- Job: close and protect the outer side of a stair climber's left track where the belt bends upward, and give the end screws of two roller axles a seat.
- Datum: the lower roller's axis. a runs forward along the flat run, b upward. The second axle is at a = -28, b = 70.
- Both axles end just short of the outer face of the painted steel wall on which the part lies. An M6 countersunk screw in each clamps the part and the wall.
- Plastic sliding strips stand 3 mm proud of that wall. One ends at a = -40, below b = -11; the other starts 38.6 mm from the datum on the run that rises forward at 44 degrees, with its top edge 11 mm below the line that rises from the datum. Keep clear of both.
- The belt's inner face passes round the datum at 36 mm radius; the part must stay inside it.
- Step edges and walls scrape along here, wet or dry. Screw heads must not stand out.
- 60 a year.

Scraping would soon take paint off, so the plate is bare 304 stainless. It is flat, laser-cut, then drilled and countersunk.

The screws settle the thickness. A 13.5 mm countersink down to a 6.6 mm hole is 3.45 mm deep, more than a 3 mm sheet has. A 5 mm plate sinks the heads flush and leaves 1.5 mm under them. Because the axles end short, tightening clamps plate and wall together instead of pressing the plate against the axle's end.

The lower edge follows the bend at a radius of 31 mm, 5 mm inside the belt's inner face, so the plate never touches a step before the belt does. Notches keep 2 mm from the ends of both sliding strips. From there the outline reaches up past the second axle, so that one piece of about 122 x 154 mm serves both screws.

CAD program (CadQuery, mm):

```python
"""Left knee plate. y is b and z is a + 710, counted from the track's rear axle; the plate lies on the wall at x = 0, and its outer face is at x = -5."""

import math
import cadquery as cq

PLATE = 5
CLEAR = {3: 3.4, 4: 4.5, 5: 5.5, 6: 6.6, 8: 9, 10: 11, 12: 13.5}  # clearance holes for metric screws
KNEE, NOSE, RETURN = (0, 710), (145, 860), (70, 682)
BEAM_EDGE = -11
LONG_STRIP = (50, 670)
SHORT_STRIP = (68, 170)


def ahead(origin, angle, run, aside=0):
    """The point run along a line that leans angle from the second axis, and aside to its right."""
    s, c = math.sin(math.radians(angle)), math.cos(math.radians(angle))
    return origin[0] + run * s + aside * c, origin[1] + run * c - aside * s


NOSE_SLOPE = math.degrees(math.atan2(NOSE[0] - KNEE[0], NOSE[1] - KNEE[1]))


def on_nose(run, out):
    return ahead(NOSE, NOSE_SLOPE + 180, run, out)


def make_right_knee_plate():
    end = SHORT_STRIP[1] + 2
    toe, heel = (102, 679), (-31, KNEE[1] + 12.5)
    corners = [
        (BEAM_EDGE + 1, 640),
        toe,
        on_nose(142, -8),
        on_nose(102, -8),
        on_nose(102, 10),
        on_nose(end, 10),
        on_nose(end, 31),
        heel,
        (-31, LONG_STRIP[1] + 2),
        (BEAM_EDGE + 1, LONG_STRIP[1] + 2),
    ]
    return (
        cq.Workplane("YZ")
        .polyline(corners)
        .close()
        .extrude(PLATE)
        .edges(cq.selectors.NearestToPointSelector((PLATE / 2, *toe)))
        .fillet(20)
        .edges(cq.selectors.NearestToPointSelector((PLATE / 2, *heel)))
        .fillet(31)
        .copyWorkplane(cq.Workplane("YZ", origin=(PLATE, 0, 0)))
        .pushPoints([KNEE, RETURN])
        .cskHole(CLEAR[6], 13.5, 90)
    )


result = make_right_knee_plate().mirror("YZ")
```
